Round a turning table runs a fixed stainless skin, open at the back where the machine's column passes. On each side a gap is left through which a hand could reach the moving parts, and this part closes it. Seen from the column's middle plane, the column's side lies at 175 mm and the skin's end at 255.8 mm. The height to close is 183 mm, from the skin's lower edge to the underside of a ring that runs round the top. The ring is a 20 mm square tube inside the skin, 608.8 to 628.8 mm from the table's centre. No opening may exceed 4 mm, yet the part must not touch the column, since the skin is lifted off past it for service. People wipe the surface daily. 400 a year.

A flat plate does the job, with a small tab at one corner at the top. It reaches from the skin's end to 178 mm from the middle plane, 77.8 mm wide, and so leaves 3 mm to the column: less than the 4 mm allowed, and enough for the skin to be lifted past.

The height is the full 183 mm, so the upper edge meets the ring over about its outer 55 mm and can be welded to it there as well as to the skin. Toward the column the ring curves away behind the straight plate: the plate's rear edge ends 602.5 mm from the table's centre and the ring starts at 608.8 mm, so the plate alone leaves a wedge up to 6.3 mm wide, 2.3 mm more than allowed. A tab of the same sheet closes it, welded flat under the ring and to the plate's rear face, flush with its upper edge and its end. It is 25 mm long, for a wedge of 20 mm, and 15 mm wide, so that even at the plate's end it reaches 8 mm under the ring. Held on two edges, 1.2 mm of sheet is stiff enough against a hand. Stainless steel 304 welds to the stainless skin and needs no paint where it is wiped. Plate and tab are laser-cut as plain rectangles without holes or bends, so the same two pieces fit left and right, as long as the tab is welded on only once the plate is in place. The model shows them joined for the right side, seen from the table.

The model, in FreeCAD:

```python
"""Rim filler. Keeps hands out between the skin's end and the column.

The origin is the middle of the plate's lower edge, on the face toward the table; y points up.
Drawn for the right side, seen from the table, with the column at -x; on the left the tab is welded to the other end.
"""

import math
import FreeCAD as App
import Part
from FreeCAD import Vector


def cos(angle):
    return math.cos(math.radians(angle))


RIM_D, RIM_Z0, RIM_Z1, RIM_T = 1260, 612, 815, 1.2
RIM_GAP = 24  # degrees to each side of the column, where the skin is open
FILLER_X = 178  # a plate closes each gap up to here, 3 short of the column's side
HOOP = 20
TAB = (25, 15)  # length, width; closes the wedge between the straight plate and the curved ring


def block(xs, ys, zs):
    """A box between two values on each axis."""
    return Part.makeBox(*(b - a for a, b in (xs, ys, zs)), Vector(xs[0], ys[0], zs[0]))


def about(size, middle=0):
    return middle - size / 2, middle + size / 2


SKIN_END_X = (RIM_D / 2 - RIM_T) * cos(90 - RIM_GAP)

filler = block(about(SKIN_END_X - FILLER_X), (0, RIM_Z1 - HOOP - RIM_Z0), (-RIM_T, 0))
end, top = (FILLER_X - SKIN_END_X) / 2, RIM_Z1 - HOOP - RIM_Z0
tab = block((end, end + TAB[0]), (top - RIM_T, top), (-RIM_T - TAB[1], -RIM_T))  # the tab, flat under the ring

result = filler.fuse(tab).removeSplitter()
Part.show(result)
```
